Job: close a robot vacuum's dust bin, open with one thumb, and serve as the grip for lifting the full bin. That takes up to 10 N.

Measured from the floor under the robot's centre, y forward, in mm:

- The bin's rim is at z 71.7, x ±104.0, y −75.2 to 3.6, with its rear left corner cut off. The walls are 1.6 thick. A foam gasket, 2 thick when free, lies on the rim and wants about a third of squeeze.
- At the rear, two pairs of lugs at x ±70 leave 12 between them. Steel pins, 2 × 18, with 6 of straight knurl in their middle, turn in the lugs on an axis at y −78.5, z 71.7.
- In front a barb 16 wide stands out by 1.0, with its flat underside at z 59.5.
- The robot's lid is at z 75.8. The well has a notch for a latch, at least 25 wide, as far as y 8.9 and down to z 52.5.

50,000 a year.

The lid leaves no height for a handle on top, so the grip is sunk in. Two finger wells, 56 × 17 mm and 11 mm deep, leave a 9 mm bar between them.

I mould it in ABS, which bends well enough for a latch. The plate is 1.6 mm thick, from z 73 to 74.6. It squeezes the gasket from 2 to 1.3 mm and stays 1.2 mm under the lid. A rim 8 mm deep inside the bin stiffens it.

The latch is a strap 24 mm wide and 1.3 mm thick, with an eye that snaps over the barb. It has to bend out 0.9 mm over 13.5 mm of length, a strain of 1.5 × 1.3 × 0.9 / 13.5² = 1.0 %, which ABS takes repeatedly only where no sharp corner adds to it. At a sharp corner the strain about doubles, and the latch would crack in use. So the strap's root has a radius of 0.6 mm on the inside, which is the side that stretches, and so have the eye's upper corners. The root's radius stays 0.7 mm above the bin's rim and only dents the gasket's edge. The eye's lower corners bend too, as the thumb pulls below them; they have a radius of 0.3 mm, which leaves the barb its flat seat. The latch's lower end flares out for the thumb.

At the rear two knuckles, 11.6 mm wide, grip the pins in 1.97 mm holes, so the pins turn in the bin's lugs. Slides form these holes and the latch's outer face.

The part in CadQuery (millimetres):

```python
"""Bin cover. It swings open on two pins when a thumb lifts its one latch; the bar between two finger wells is the handle."""

from math import radians, sqrt, tan
import cadquery as cq

THIN = 1.6
DRAFT = 0.6
SIDES = (1, -1)  # right, left
FLOOR = 13

PIN_SEAT = 1.97
BIN_X = 103.4
BIN_Y = (-74.6, 3)
BIN_TOP = 71.7
BIN_COVER_Z = 73
BIN_KEY = 14
BIN_CATCH_W, BIN_CATCH_Z, BIN_LATCH_W, BIN_LATCH_TIP = 16, (59.5, 63), 24, 53.5
BIN_HINGE_X, BIN_HINGE_BACK, KNUCKLE_R, KNUCKLE_W = 70, 3.3, 2.6, 11.6
BEND_R, SEAT_R = 0.6, 0.3  # radii where the latch bends: at its root and the eye's upper corners, and at the eye's lower corners


def lean_over(height):
    return height * tan(radians(DRAFT))


def keyed(half, ends, cut, r, grow):
    """A rounded rectangle with its rear left corner cut off."""
    x, rear, front, cut = half + grow, ends[0] - grow, ends[1] + grow, cut + grow * (2 - sqrt(2))
    corners = [(x, rear), (x, front), (-x, front), (-x, rear + cut), (cut - x, rear)]
    return cq.Sketch().polygon([*corners, corners[0]]).vertices().fillet(r + grow).reset()


def bin_plan(inset=0):
    """At the bin's rim."""
    out = lean_over(BIN_TOP - FLOOR) - inset
    return keyed(BIN_X, BIN_Y, BIN_KEY, 5.4, out)


BIN_REAR, BIN_FRONT = BIN_Y[0] - lean_over(BIN_TOP - FLOOR), BIN_Y[1] + lean_over(BIN_TOP - FLOOR)  # at the rim
BIN_HINGE = (BIN_REAR - BIN_HINGE_BACK, BIN_TOP)


def latch_eye():
    """The smaller radii below leave the barb its flat seat."""
    x, low, high = BIN_CATCH_W / 2 + 0.3, BIN_CATCH_Z[0] - 0.1, BIN_CATCH_Z[1] + 0.5
    return (
        cq.Workplane("XZ", origin=(0, BIN_FRONT - 0.5, 0))
        .center(0, (low + high) / 2)
        .rect(2 * x, high - low)
        .extrude(-5.5)
        .edges("|Y and >Z")
        .fillet(BEND_R)
        .edges("|Y and <Z")
        .fillet(SEAT_R)
    )


def finger_wells(z, grow=0):
    """Both wells, 11 deep from z."""
    outline = cq.Sketch().rect(56 + 2 * grow, 17 + 2 * grow).vertices().fillet(5 + grow).reset()
    well = cq.Workplane("XY", origin=(0, sum(BIN_Y) / 2 + 6, z)).placeSketch(outline).extrude(-11, taper=2)
    return well.translate((0, 13, 0)).union(well.translate((0, -13, 0)))


top, r = BIN_COVER_Z + THIN, KNUCKLE_R
(y, z), inner, knee = BIN_HINGE, BIN_FRONT + 0.1, BIN_CATCH_Z[0] - 2.5

# Plate, with a tab that carries the latch
cover = cq.Workplane("XY", origin=(0, 0, BIN_COVER_Z)).placeSketch(bin_plan()).extrude(THIN)
cover = cover.union(
    cq.Workplane("XY", origin=(0, inner, BIN_COVER_Z)).rect(BIN_LATCH_W, 2.6).extrude(THIN)
)

# Hinge straps
strap = (
    cq.Workplane("YZ")
    .polyline([(y - r, BIN_COVER_Z), (y - 0.9, top), (BIN_REAR + 1, top), (BIN_REAR + 1, BIN_COVER_Z)])
    .close()
    .extrude(KNUCKLE_W / 2, both=True)
)
for side in SIDES:
    cover = cover.union(strap.translate((side * BIN_HINGE_X, 0, 0)))

# Skirt inside the bin's rim, thinner towards its lower edge
skirt = cq.Workplane("XY", origin=(0, 0, BIN_COVER_Z)).placeSketch(bin_plan(3.2)).extrude(-8, taper=DRAFT)
skirt = skirt.cut(
    cq.Workplane("XY", origin=(0, 0, BIN_COVER_Z - 8))
    .placeSketch(bin_plan(4.6 - lean_over(8)))
    .extrude(8, taper=DRAFT)
)
cover = cover.union(skirt)

# Finger wells
cover = cover.union(finger_wells(BIN_COVER_Z, THIN)).cut(finger_wells(top))

# Hinge knuckles and their pin holes
knuckle = (
    cq.Workplane("YZ")
    .moveTo(y - r, top)
    .lineTo(y - r, z)
    .threePointArc((y, z - r), (y + r, z))
    .lineTo(y + r, top)
    .close()
    .extrude(BIN_X, both=True)
)
slabs = (
    cq.Workplane("XY", origin=(0, y, BIN_COVER_Z))
    .pushPoints([(side * BIN_HINGE_X, 0) for side in SIDES])
    .rect(KNUCKLE_W, 10)
    .extrude(z - 5 - BIN_COVER_Z, taper=DRAFT)
)
cover = cover.union(knuckle.intersect(slabs))
cover = cover.cut(cq.Workplane("YZ").center(y, z).circle(PIN_SEAT / 2).extrude(BIN_X, both=True))

# Latch
root = BIN_COVER_Z + 0.02  # just inside the plate, so that the root's radius runs into it
latch = (
    cq.Workplane("YZ")
    .polyline(
        [
            (inner - 1, top),
            (inner + 1.3, top),
            (inner + 1.3, knee),
            (inner + 4.8, BIN_LATCH_TIP + 0.9),
            (inner + 3.9, BIN_LATCH_TIP),
            (inner + 0.15, knee - 0.6),
            (inner, root),
            (inner - 1, root),
        ]
    )
    .close()
    .extrude(BIN_LATCH_W, both=True)
    .edges(cq.selectors.NearestToPointSelector((0, inner, root)))
    .fillet(BEND_R)
)
latch = latch.intersect(
    cq.Workplane("XY", origin=(0, inner, BIN_COVER_Z))
    .rect(BIN_LATCH_W, 14)
    .extrude(BIN_LATCH_TIP - 1 - BIN_COVER_Z, taper=DRAFT)
)
cover = cover.union(latch).cut(latch_eye())

result = cover
```
